A drone stands on four tubular legs that lean outward by 14 degrees. This fitting joins the top of one leg to the underside of the frame's lower plate.

Take the point where the leg's axis meets the plate as datum and measure down the leg. The leg is 16 ±0.08 mm, 1.5 mm wall, and ends 8 mm below the datum. It has a 3.4 mm cross hole at 26 mm, parallel to the skids. The plate is 2 mm thick, with four 3.4 mm holes: 12.5 mm to either side along the skids and 6 mm to either side across them. Screws come from above, out of the bay that holds the electronics.

Worst case is a full aircraft landing with sideways drift, which bends the leg's top outward with about 21 N m. A bent leg has to be replaceable. It is exposed to wash water. 1,200 a year.

The bending moment decides the footprint. On a seat 24 mm wide across the skids, tipping about its edge, 21 N m loads the two further M3 screws with about 0.5 kN each. They hold in 8 mm deep threads in the socket, so only heads lie above the plate.

I mill it from 6061-T6. The head is 34 × 24 mm, and its top is cut 14 degrees off square, so a straight bore gives the lean. The threads are square to that face. Below 18 mm the body narrows to a neck of 24 × 22 mm.

The bore is 16.15 mm and runs from 34 to 8 mm below the plate, so 26 mm of leg is held and stops on a solid floor. Adhesive fills the small play. An M3 bolt across the neck at 26 mm secures the leg if the bond fails. For a new leg, the socket is unscrewed from the plate and the bond warmed.

The model, in FreeCAD:

```python
"""Leg socket. Origin where the leg's axis meets the plate; z runs up the leg, and the seat is slanted by the splay."""

import FreeCAD as App
import Part
from FreeCAD import Vector

M3_CLEAR = 3.4
PITCH = {3: 0.5, 4: 0.7, 5: 0.8, 6: 1}
LEAD_IN = 0.5
TAP_DEPTH = 8  # blind holes M3
LEG_SEAT = 16.15  # for anodised tube of 16 +/-0.08, EN 754-7
LEG_SPLAY = 14
SOCKET_L, SOCKET_W, SOCKET_HEAD, SOCKET_H, SOCKET_NECK, SOCKET_NECK_W, SOCKET_FLOOR, SOCKET_BOLT = 34, 24, 18, 34, 24, 22, 8, 26
SOCKET_SCREWS = tuple((x, y) for x in (-12.5, 12.5) for y in (-6, 6))


def rounded_block(length, width, height, radius, z):
    block = Part.makeBox(length, width, height, Vector(-length / 2, -width / 2, z))
    uprights = [e for e in block.Edges if abs(e.CenterOfMass.z - (z + height / 2)) < 0.001]
    return block.makeFillet(radius, uprights)


def bore(shape, d, at, along, depth, lead_in=0):
    shape = shape.cut(Part.makeCylinder(d / 2, depth, at, along))
    if lead_in:
        shape = shape.cut(Part.makeCone(d / 2 + lead_in, d / 2 - 0.1, lead_in + 0.1, at, along))
    return shape


def tap_blind(shape, d, at, along, depth, pitch=None):
    """A blind tapped hole, with the tap drill three pitches deeper."""
    pitch = pitch or PITCH[d]
    shape = bore(shape, d, at, along, depth)
    return bore(shape, d - pitch, at, along, depth + 3 * pitch)


seat = App.Placement(Vector(0, 0, 0), App.Rotation(Vector(1, 0, 0), LEG_SPLAY))
seat_normal = seat.Rotation.multVec(Vector(0, 0, 1))

socket = rounded_block(SOCKET_L, SOCKET_W, 2 * SOCKET_HEAD, 3, -SOCKET_HEAD)
above_seat = Part.makeBox(2 * SOCKET_L, 2 * SOCKET_L, 2 * SOCKET_HEAD, Vector(-SOCKET_L, -SOCKET_L, 0))
socket = socket.cut(above_seat.transformed(seat.toMatrix()))
neck = rounded_block(SOCKET_NECK, SOCKET_NECK_W, SOCKET_H - SOCKET_HEAD, 8, -SOCKET_H)
socket = socket.fuse(neck).removeSplitter()
socket = bore(socket, LEG_SEAT, Vector(0, 0, -SOCKET_H), Vector(0, 0, 1), SOCKET_H - SOCKET_FLOOR, LEAD_IN)
socket = bore(socket, M3_CLEAR, Vector(-SOCKET_L, 0, -SOCKET_BOLT), Vector(1, 0, 0), 2 * SOCKET_L)
for x, y in SOCKET_SCREWS:
    socket = tap_blind(socket, 3, seat.multVec(Vector(x, y, 0)), -seat_normal, TAP_DEPTH)

result = socket
Part.show(result)
```
